Under a sprayer's hood, this piece keeps a petrol engine's silencer from heating the fuel tank and the air cleaner, and leads its hot air up to a slot in the roof. Measured forward from the rear mounting faces, left from the silencer's right side and up from its underside, the silencer fills 16.5 to 126.5, 0 to 125 and 0 to 100 mm; it has M6 bosses facing rearward at 0 forward and 80 up, and facing forward at 134.7 forward and 105 up, each pair 35 and 95 mm to the left. The fuel tank begins 165 mm to the left, the air cleaner 146.5 mm forward and reaches 90 mm up, and the roof's underside is at 193.5 mm; the engine shakes everything at 60 and 120 Hz, and 300 are needed a year.

Heat must be stopped to the front and left, and the hot air needs a rear wall to rise along, so I fold a U from one sheet and leave the right side open. Stainless 304 is used because paint or zinc would burn off here. The sheet is 1.5 mm thick, with two bends.

The U is 138 mm wide, 126 deep and 205 high. It starts 20 mm below the silencer and ends 8.5 mm under the roof, so it draws like a chimney. Outside it, 10 mm of air remain to the air cleaner and 20 to the fuel tank.

Both legs have two 6.6 mm holes, because a leg left free could flap. The front pair is 25 mm higher, so its bolt heads clear the air cleaner. Inside, the legs are 135 mm apart over 134.7 mm of bosses: the shield slips on, and the bolts close the 0.3 mm. I estimate its first resonance at 140 Hz, to be confirmed on an engine.

The part in OpenSCAD (millimetres):

```openscad
// Heat shield. A chimney round the silencer, up to the roof slot: it keeps the heat off fuel tank and air cleaner.
// Both its legs are bolted. In the engine's coordinates: x forward, y to the left, z up; the point from which
// the brief measures lies at (-6.5, -295, 325).

$fn = 96;
eps = 0.01;

SKIN = 1.5;  // thickness of the sheet
SKIN_R = 2;  // its inside bend radius
M6 = 6.6;

// round the silencer
SHIELD_X = [-8, 130];
SHIELD_Y = [-276, -150];
SHIELD_TOP = [305, 510];

// in the rear leg, and in the front one above the air cleaner
SHIELD_BOLT_Y = [-260, -200];
SHIELD_BOLT_Z = [405, 430];

rear = SHIELD_X[0];
front = SHIELD_X[1];
right = SHIELD_Y[0];
left = SHIELD_Y[1];

// A rounded area inside the shield's outer faces, running out past its open right side.
module bend(inset, r) {
    run_out = 10;
    offset(r = r) offset(delta = -r)
        translate([rear + inset, right - run_out])
            square([front - rear - 2 * inset, left - right + run_out - inset]);
}

// The section of the bent sheet, open to the right.
module folded() {
    intersection() {
        translate([rear, right]) square([front - rear, left - right]);
        difference() {
            bend(0, SKIN_R + SKIN);
            bend(SKIN, SKIN_R);
        }
    }
}

// A leg's holes, through the sheet that begins at x.
module bolt_holes(x, z) {
    for (y = SHIELD_BOLT_Y)
        translate([x - eps, y, z])
            rotate([0, 90, 0])
                cylinder(d = M6, h = SKIN + 2 * eps);
}

difference() {
    translate([0, 0, SHIELD_TOP[0]])
        linear_extrude(height = SHIELD_TOP[1] - SHIELD_TOP[0])
            folded();
    bolt_holes(rear, SHIELD_BOLT_Z[0]);
    bolt_holes(front - SKIN, SHIELD_BOLT_Z[1]);
}
```
